- Round, glowing face on each flank of an indoor robot; it shows people that the machine is at work.
- It sits in a plastic ring with a flared recess, 188 across at its floor and 10 deep, and a bore of 168 behind that. Its face should end flush with the ring.
- Behind it is a circuit board with 120 blue LEDs between radius 66 and 96, its face 5 mm behind the recess's floor. Neither board nor single LEDs should show.
- Three M3 × 12 screws come from behind on a 178 mm circle, 120° apart. They pass the board and the ring, and stand 5.4 mm proud of the recess's floor.
- It is the robot's widest point and rubs along door frames.
- Wiped with a damp cloth, indoors.
- 720 a year.

Opal acrylic spreads the LEDs' light and hides the board, and it comes as flat sheet. At 720 a year a laser cuts the discs without any tool.

The diameter is 186 mm, which leaves 1 mm all round at the recess's floor. The thickness of 10 mm brings the face flush. It also leaves room for blind threads: 6.5 mm of M3 take the screws' 5.4 mm, and 2.5 mm of plastic remain over the drill's end, so no screw shows in front.

The threads sit on the 178 mm circle, only 4 mm from the edge, because the ring's bore leaves no seat further in.

The front edge is rounded to 2.5 mm on the lathe, since this is where the robot meets a door frame, and a sharp acrylic edge chips.

The model, in build123d:

```python
"""Light disc."""

from build123d import *

DISC_R = 93
DISC_T = 10
DISC_SCREW_R = 89
UP, DOWN = (Align.CENTER, Align.CENTER, Align.MIN), (Align.CENTER, Align.CENTER, Align.MAX)
CUT = Mode.SUBTRACT
PITCH = {3: 0.5, 4: 0.7, 5: 0.8, 6: 1, 10: 1.5, 12: 1.75, 20: 1.5}
TAP_DRILL = {3: 2.5, 4: 3.3, 5: 4.2, 6: 5, 12: 10.2, 20: 18.5}


def on(places, *steps):
    return [place * step for place in places for step in steps]


def ring(radius, count, z=0, start=0):
    return [Rot(0, 0, start + 360 * k / count) * Pos(radius, 0, z) for k in range(count)]


FLIP = Rot(180, 0, 0)
DISC_BOLTS = ring(DISC_SCREW_R, 3, start=30)


def rod(d, z0, z1, mode=Mode.ADD):
    with Locations((0, 0, z0)):
        Cylinder(d / 2, z1 - z0, align=UP, mode=mode)


def tapped(places, m, depth):
    """Blind threads, with the tap drill running two pitches deeper."""
    with Locations(*places):
        Cylinder(m / 2, depth, align=DOWN, mode=CUT)
        Cylinder(TAP_DRILL[m] / 2, depth + 2 * PITCH[m], align=DOWN, mode=CUT)


with BuildPart() as disc:
    rod(2 * DISC_R, 0, DISC_T)
    fillet(disc.edges().sort_by(Axis.Z)[-1], 2.5)
    tapped(on(DISC_BOLTS, FLIP), 3, 6.5)

result = disc.part
```
